Behind the camera gimbal of a small quadcopter the lower body shell is open to the front, and this wall has to close it while letting in air to cool the electronics. At that place the shell's inside is about 72 mm wide at its upper edge and 36 mm deep, with a nearly square, softly rounded section, and the shell's floor is cut away from 2 mm ahead of the wall forward. Over the wall, 25 mm to each side of the middle, the head of a hinge screw reaches 0.3 mm below the joint between the lower and the upper shell. At least 250 mm² must stay open, but no gap may be wider than 2.5 mm, to keep out grass and stones; there is no load beyond the air, and 100 are needed a year.

The outline has to follow a curved shell, and nothing pulls on the wall. Sintered PA12 gives that outline directly, and glue along the edge is enough to hold it.

I take the shell's own inner section, 0.1 mm smaller all round for the glue, and make the wall 2 mm thick. Its upper edge stops just short of the joint between the shells, and is 0.9 mm lower outside the middle 38 mm, which leaves 0.7 mm under the heads of the hinge screws.

The air comes through nine upright slots, 2 mm wide and 18 mm high, at 6 mm pitch. Together they open 316 mm² and stay under the width limit. The 4 mm bars between them are twice as wide as the wall is thick, so they aren't easily broken when the shell is handled before assembly.

The model, in build123d:

```python
"""Bay liner. The dark wall behind the gimbal, through which the cooling air enters.
The origin is on the ground under the aircraft's middle; y points to the tail, z up."""

import math
from bisect import bisect
from itertools import accumulate
from build123d import *

SKIN, SPLIT_Z, TAIL_Y = 1.6, 62, 78
LOWER_ROWS = [(-71, 37, 26, 80, 4.5, SPLIT_Z), (-55, 37.5, 24, 80, 4.5, SPLIT_Z), (-30, 35.5, 23, 80, 4.5, SPLIT_Z), (0, 35.5, 23, 80, 4.5, SPLIT_Z), (30, 37, 23, 80, 4.5, SPLIT_Z), (55, 36.5, 24, 80, 4.5, SPLIT_Z), (TAIL_Y, 31.6, 30, 80, 4.5, SPLIT_Z)]
LINER_Y = -59
Y = Vector(0, 1, 0)
Z = Vector(0, 0, 1)


def block(xs, ys, zs, mode=Mode.ADD):
    """A block between two values of x, of y and of z."""
    (x0, x1), (y0, y1), (z0, z1) = sorted(xs), sorted(ys), sorted(zs)
    add(Solid.make_box(x1 - x0, y1 - y0, z1 - z0, Plane((x0, y0, z0))), mode=mode)


def pocket(xs, ys, zs):
    block(xs, ys, zs, Mode.SUBTRACT)


def section(x, y0, y1, z0, z1, n, mid, side):
    """The outline across X at x, widest at the height mid. n: 2 an ellipse, 6 nearly square; above and below."""
    y, half, edges = (y0 + y1) / 2, (y1 - y0) / 2, []
    for high, power in zip((z1 - mid, z0 - mid), n):
        turns = [k * math.pi / 400 for k in range(401)]
        rise = [abs(math.sin(t)) ** (2 / power) if 0 < k < 400 else 0 for k, t in enumerate(turns)]
        fine = [Vector(x, y + half * math.copysign(abs(math.cos(t)) ** (2 / power), math.cos(t)), mid + high * r) for t, r in zip(turns, rise)]
        run = [0, *accumulate((b - a).length for a, b in zip(fine, fine[1:]))]
        spots = [(bisect(run, s := run[-1] * k / 12) - 1, s) for k in range(1, 12)]
        points = [fine[0], *(fine[i] + (fine[i + 1] - fine[i]) * ((s - run[i]) / (run[i + 1] - run[i])) for i, s in spots), fine[-1]]
        ways = [Vector(0, 0, way * high).normalized() * (run[-1] / 12) for way in (1, -1)]
        edges.append(Edge.make_spline(points, ways, parameters=list(range(13)), scale=False))
    return Wire([edges[side < 0], Edge.make_line((x, y0, mid), (x, y1, mid))] if side else edges)


def even(rows, count):
    """Rows at even steps, on curves that pass through the given ones and never overshoot them."""
    steps = [math.hypot(b[0] - a[0], max(abs(v - u) for u, v in zip(a[1:4], b[1:4]))) for a, b in zip(rows, rows[1:])]
    rates = [[(v - u) / h for u, v in zip(a, b)] for a, b, h in zip(rows, rows[1:], steps)]
    slopes = [rates[0], *([2 * p * q / (p + q) if p * q > 0 else 0 for p, q in zip(a, b)] for a, b in zip(rates, rates[1:])), rates[-1]]
    out = []
    for i in range(count):
        s, k = i * sum(steps) / (count - 1), 0
        while k < len(steps) - 1 and s > steps[k]:
            s, k = s - steps[k], k + 1
        t, h = s / steps[k], steps[k]
        out.append([(1 + 2 * t) * (1 - t) ** 2 * a + t * (1 - t) ** 2 * h * p + t * t * (3 - 2 * t) * b + t * t * (t - 1) * h * q for a, b, p, q in zip(rows[k], rows[k + 1], slopes[k], slopes[k + 1])])
    return out


def lofted(rows, wall=0.0, nose=0.0, side=0, count=16, at=Plane.XY):
    """A smooth solid along X through rows (x, half width, bottom, top, fullness, widest line).
    nose rounds its first end over that depth; with wall it is the room inside, which runs 1 past an open end; side -1 is the half under the widest line."""
    rows = [(*r, 5, (r[2] + r[3]) / 2)[:6] for r in rows]
    rows = [[x, half - wall, z0 + wall, z1 - wall, *(n if isinstance(n, tuple) else (n, n)), mid - side * bool(wall)] for x, half, z0, z1, n, mid in rows]
    if wall:
        rows[0][0] += wall if nose else -1
        rows[-1][0] += 1
    if nose:
        x, half, z0, z1, above, below, mid = rows[0]
        tip = [(f, 1 - (1 - f) ** 4 * 1.3) for f in (0.12, 0.2, 0.3, 0.4, 0.5, 0.6, 0.7, 0.8, 0.87, 0.93, 0.97, 0.99, 1)]
        rows[:1] = [[x + (nose - wall) * (1 - math.sqrt(1 - f * f)), half * f, mid + (z0 - mid) * g, mid + (z1 - mid) * g, above, below, mid] for f, g in tip]
    return Solid.make_loft([at * section(x, -half, half, z0, z1, (above, below), mid, side) for x, half, z0, z1, above, below, mid in even(rows, count)])


ALONG_Y = Plane((0, 0, 0), x_dir=Y, z_dir=Z)
SIDES = (-1, 1)

with BuildPart() as liner:
    add(lofted(LOWER_ROWS, SKIN + 0.1, side=-1, count=12, at=ALONG_Y))
    block((-50, 50), (LINER_Y, LINER_Y + 2), (0, SPLIT_Z - 0.1), Mode.INTERSECT)
    for s in SIDES:
        pocket((s * 19, s * 50), (-80, 0), (SPLIT_Z - 1, 70))
    with BuildSketch(Plane.XZ.offset(-LINER_Y)):
        with Locations((0, 45)):
            with GridLocations(6, 0, 9, 1):
                SlotOverall(18, 2, rotation=90)
    extrude(amount=-2, mode=Mode.SUBTRACT)

result = liner.part
```
